In a robot's wrist, a mitre pinion on a hollow shaft needs a bearing housing that can be built up on the bench and then set for tooth contact. The datum is the joint face between drum and wrist body; distances run forward into the body.

- Drum: a recess of 96.04 mm, 6 deep. The same part must centre the body on it.
- Wrist body: a counterbore of 127 mm from the joint face to 12 mm, then a bore of 96.04 mm to 57 mm, then a room of 99 mm. Six M5 threads on a 109 mm circle in the floor at 12 mm.
- Two ball bearings 50 x 80 x 16, at 72 to 88 mm and 147 to 163 mm. The pinion's back stands at 163.
- The shaft behind the rear bearing is 58 mm across.
- Tooth forces at peak: 1.2 kN, 190 mm from the datum, and 2.1 kN, 208 mm from it, from a second shaft that runs inside the hollow one.
- Axial setting in small steps.
- Quantity: 200 a year.

Everything here is round and must run true, so the cartridge is turned from hollow C45 bar.

The bearings' centres lie 75 mm apart, and at worst the front one carries 1.2 × 110/75 + 2.1 × 128/75 = 5.3 kN. Between the two, a bore of 73 mm leaves a shoulder for each outer ring. The rear ring goes in through an 82 mm bore. The wall round each ring is 6 mm.

A flange 126 mm across and 10 thick is screwed to the body. It leaves 1 mm for a shim, which sets the mesh. Its six M5 heads are sunk 5.5 mm, below the joint.

A 96 mm pilot on the flange's back enters the drum by 5 mm and ends 1 mm short of the recess's floor. The drum thus centres the body without disturbing the shim's setting. In front, 42 mm of the same diameter guides the cartridge, and the rest is eased to 92 mm.

The model, in build123d:

```python
"""Pinion cartridge.

z runs forward from the pilot's end, so the joint face between drum and wrist body lies at z = 5.
DRUM_END, which is that joint face, and the places named _AT are measured along the forearm from the elbow joint.
"""

import math
from collections import namedtuple
from build123d import *

FOREARM_LENGTH = 1247  # elbow joint to the wrist centre, along the forearm
TOP, BOTTOM = Plane.XY, Plane((0, 0, 0), x_dir=(1, 0, 0), z_dir=(0, 0, -1))
FRONT = Plane.YZ
LEAD = 0.8  # lead-in of bores and spigots
EDGE = 0.5  # chamfer of turned corners
JOURNAL = 0.01  # under and round a pressed bearing ring (k5, M7); a ring that slides in sits at size (h5, H7)
Thread = namedtuple("Thread", "pitch clear head sink")  # clearance hole, head and counterbore
METRIC = {3: Thread(0.5, 3.4, 5.5, 6.5), 4: Thread(0.7, 4.5, 7, 8), 5: Thread(0.8, 5.5, 8.5, 10), 6: Thread(1, 6.6, 10, 11), 8: Thread(1.25, 9, 13, 15),
          10: Thread(1.5, 11, 16, 18), 12: Thread(1.75, 13.5, 18, 20), 16: Thread(2, 17.5, 24, 26), 20: Thread(2.5, 22, 30, 33), 30: Thread(2, 33, 46, 50)}
Spot = namedtuple("Spot", "d top floor at core", defaults=((0, 0), 0))  # a round flat, about a cored hole
Bore = namedtuple("Bore", "d top floor at core", defaults=((0, 0), 0))  # a seat with a lead-in
Spigot = namedtuple("Spigot", "d top floor out at", defaults=((0, 0),))  # a pilot and the flat round it
Deep = namedtuple("Deep", "d top floor at core")  # a seat too deep for an end mill, with a cast lead-in
Slot = namedtuple("Slot", "d top floor out at", defaults=((0, 0),))  # round a rim, in to that diameter
Eased = namedtuple("Eased", "d top floor at", defaults=((0, 0),))  # a bore's mouth, rounded over that depth
Pad = namedtuple("Pad", "w h top floor at")  # a four-sided flat
Drilled = namedtuple("Drilled", "points d top floor")
Faced = namedtuple("Faced", "points d top floor")  # spot faces
Backfaced = namedtuple("Backfaced", "points d top floor")  # spot faces on the far side, cut through their holes
Pointed = namedtuple("Pointed", "points d top floor")  # blind, and ends in the drill's point
Sunk = namedtuple("Sunk", "points m top seat floor")  # counterbored for a cap screw
Tapped = namedtuple("Tapped", "points m top depth")
Pinned = namedtuple("Pinned", "points d top floor")  # reamed in a jig, down to the drill's point
PAD_CORNER = 10
Bolts = namedtuple("Bolts", "m length points")
Bearing = namedtuple("Bearing", "bore outside width")
Turned = namedtuple("Turned", "outside inside", defaults=((),))  # steps of (diameter, from, to)


def polar(radius, angle):
    return radius * math.cos(math.radians(angle)), radius * math.sin(math.radians(angle))


def ring(circle, count, start=0):
    """Points evenly spaced on a circle of that diameter."""
    return [polar(circle / 2, start + 360 * k / count) for k in range(count)]


def moved(points, by):
    return [(x + by[0], y + by[1]) for x, y in points]


def ahead(point, distance, angle):
    return moved([point], polar(distance, angle))[0]


B6010 = Bearing(50, 80, 16)


def outline(points):
    """A face within straight lines; a third number rounds that corner."""
    with BuildSketch() as sketch:
        Polygon(*[p[:2] for p in points], align=None)
        for p in points:
            if len(p) == 3:
                fillet(sketch.vertices().sort_by_distance((p[0], p[1], 0))[0], p[2])
    return sketch.sketch


def curved(*runs):
    """A face within runs of points, each joined to the next: two points make a line, three an arc, more a spline."""
    with BuildSketch() as sketch:
        with BuildLine():
            for run, following in zip(runs, runs[1:] + runs[:1]):
                if len(run) > 1:
                    {2: Line, 3: ThreePointArc}.get(len(run), Spline)(*run)
                if math.dist(run[-1], following[0]) > 1e-6:
                    Line(run[-1], following[0])
        make_face()
    return sketch.sketch


def disc(d, at=(0, 0)):
    return Pos(at) * Face(Wire.make_circle(d / 2))


def rounded(w, h, radius, at=(0, 0)):
    with BuildSketch() as sketch:
        with Locations(at):
            RectangleRounded(w, h, radius)
    return sketch.sketch


def oblong(length, width, at=(0, 0), angle=0):
    with BuildSketch() as sketch:
        with Locations(at):
            SlotOverall(length, width, rotation=angle)
    return sketch.sketch


def prism(sketch, side, start, end, mode=Mode.ADD, taper=0):
    """Extrudes a sketch that lies on a side's plane from one height to another."""
    return extrude(side.offset(start) * sketch, abs(end - start), dir=side.z_dir * math.copysign(1, end - start), taper=taper, mode=mode)


def spun(points, side=TOP, at=(0, 0), mode=Mode.ADD):
    """Revolves an outline of (radius, height) about a side's normal."""
    place = Plane(side.from_local_coords((*at, 0)), x_dir=side.x_dir, z_dir=side.z_dir)
    section = outline(points) if isinstance(points, list) else points
    return revolve(place.location * Plane.XZ.location * section, Axis(place.origin, place.z_dir), mode=mode)


def drill_depth(hole):
    """Full-diameter depth of a blind hole, to below its thread or reamed length."""
    return hole.depth + (3 * METRIC[hole.m].pitch if isinstance(hole, Tapped) else 2)


def reamer_drill(d):
    return d - (0.2 if d <= 13 else 0.5)


def hole_steps(hole):
    """The (diameter, from, to) steps of a hole, from its mouth down."""
    if isinstance(hole, (Drilled, Faced, Backfaced)):
        return [(hole.d, hole.top, hole.floor)]
    if isinstance(hole, Sunk):
        return [(METRIC[hole.m].sink, hole.top, hole.seat), (METRIC[hole.m].clear, hole.seat, hole.floor)]
    d, pilot = (hole.m, round(hole.m - METRIC[hole.m].pitch + 0.001, 1)) if isinstance(hole, Tapped) else (hole.d, reamer_drill(hole.d))
    return [(d, hole.top, hole.top - hole.depth), (pilot, hole.top - hole.depth, hole.top - drill_depth(hole))]


def removed(feature):
    """The solids that a feature takes away, on its side's plane."""
    f = feature
    with BuildPart() as tool:
        if isinstance(f, Pad):
            prism(rounded(f.w, f.h, PAD_CORNER), TOP, f.floor, f.top)
        elif isinstance(f, (Spot, Deep)):
            prism(disc(f.d), TOP, f.floor, f.top)
        elif isinstance(f, Slot):
            prism(disc(f.out) - disc(f.d), TOP, f.floor, f.top)
        elif isinstance(f, Eased):
            r = f.top - f.floor
            spun(curved([ahead((f.d / 2 + r, f.floor), r, a) for a in (180, 135, 90)], [(0, f.top), (0, f.floor)]))
        elif isinstance(f, Bore):
            spun([(0, f.floor), (f.d / 2, f.floor), (f.d / 2, f.top - LEAD), (f.d / 2 + LEAD, f.top), (0, f.top)])
        elif isinstance(f, Spigot):
            spun([(f.d / 2, f.floor), (f.out / 2, f.floor), (f.out / 2, f.top), (f.d / 2 - LEAD, f.top), (f.d / 2, f.top - LEAD)])
        elif isinstance(f, (Pointed, Pinned)):
            spun([(0, f.top), (f.d / 2, f.top), (f.d / 2, f.floor), (0, f.floor - 0.3 * f.d)])
        else:
            steps = hole_steps(f)
            spun([(0, f.top), *[(d / 2, z) for d, *ends in steps for z in ends], (0, steps[-1][2])])
    return [Pos(p) * tool.part for p in (f.points if hasattr(f, "points") else [f.at])]


def machine(sides):
    """Cuts the features of each side from the part in hand."""
    for side, features in sides:
        for feature in features:
            add([side.location * solid for solid in removed(feature)], mode=Mode.SUBTRACT)


def recesses(steps, inside=False):
    """Which steps lie deeper than both their neighbours."""
    way = -1 if inside else 1
    return [k for k in range(1, len(steps) - 1) if way * steps[k][0] < min(way * steps[k - 1][0], way * steps[k + 1][0])]


def contour(steps, inside=False):
    """The (diameter, z) corners of a row of steps, chamfered wherever metal stands out, but not at grooves."""
    way, grooves, points = (-1 if inside else 1), recesses(steps, inside), []
    for k, (d, start, end) in enumerate(steps):
        sharp = [0 <= other < len(steps) and (other in grooves or way * (d - steps[other][0]) < 4 * EDGE) for other in (k - 1, k + 1)]
        points += [(d, start)] if sharp[0] else [(d - way * 2 * EDGE, start), (d, start + EDGE)]
        points += [(d, end)] if sharp[1] else [(d, end - EDGE), (d - way * 2 * EDGE, end)]
    return points


def turn(shape):
    """Revolves a turned shape about z."""
    outer = contour(shape.outside)
    inner = contour(shape.inside, True) if shape.inside else [(0, outer[0][1]), (0, outer[-1][1])]
    spun([(d / 2, z) for d, z in outer + inner[::-1]])


def keyseat(d, middle, key):
    """A closed keyseat on the +x side of a shaft along z."""
    prism(oblong(key.length, key.width, (0, middle), 90), FRONT, d / 2 - key.depth, d / 2 + 1, Mode.SUBTRACT)


DRUM_END = 1018
CARTRIDGE_FLANGE = (126, 10)
CARTRIDGE_D = 96
CARTRIDGE_PILOT = 6
CARTRIDGE_GAP = 1
CARTRIDGE_SCREWS = Bolts(5, 16, ring(109, 6, 30))


def stack(*steps, start=0):
    """Steps of (diameter, from, to) out of (diameter, length)."""
    ends = [start + sum(length for _, length in steps[:k]) for k in range(len(steps) + 1)]
    return tuple((d, ends[k], ends[k + 1]) for k, (d, _) in enumerate(steps))


Mitre = namedtuple("Mitre", "module teeth face hub front back shim")  # front and back: from the apex to the front of its bore and to the shoulder behind it
TILT_MITRE = Mitre(3, 30, 16, 66, 36, 66, 0)
STUB_BEARINGS_AT = (1090, FOREARM_LENGTH - TILT_MITRE.back - B6010.width)
CARTRIDGE_AT = DRUM_END + CARTRIDGE_GAP - CARTRIDGE_PILOT
CARTRIDGE_LENGTH = STUB_BEARINGS_AT[1] + B6010.width - CARTRIDGE_AT
CARTRIDGE = Turned(stack((CARTRIDGE_D, CARTRIDGE_PILOT), CARTRIDGE_FLANGE, (CARTRIDGE_D, 42), (92, CARTRIDGE_LENGTH - 42 - CARTRIDGE_PILOT - CARTRIDGE_FLANGE[1])),
                   stack((82, STUB_BEARINGS_AT[0] - CARTRIDGE_AT), (B6010.outside - JOURNAL, B6010.width), (73, STUB_BEARINGS_AT[1] - STUB_BEARINGS_AT[0] - B6010.width), (B6010.outside - JOURNAL, B6010.width)))
CARTRIDGE_HEAD = CARTRIDGE_PILOT + 5.5
CARTRIDGE_SIDES = [(BOTTOM, [Sunk(CARTRIDGE_SCREWS.points, 5, -CARTRIDGE_PILOT, -CARTRIDGE_HEAD, -CARTRIDGE_PILOT - CARTRIDGE_FLANGE[1] - 1)])]
shape = CARTRIDGE
keyseats = ()
sides = CARTRIDGE_SIDES

with BuildPart() as piece:
    turn(shape)
    for seat in keyseats:
        keyseat(*seat)
    machine(sides)

result = piece.part
```
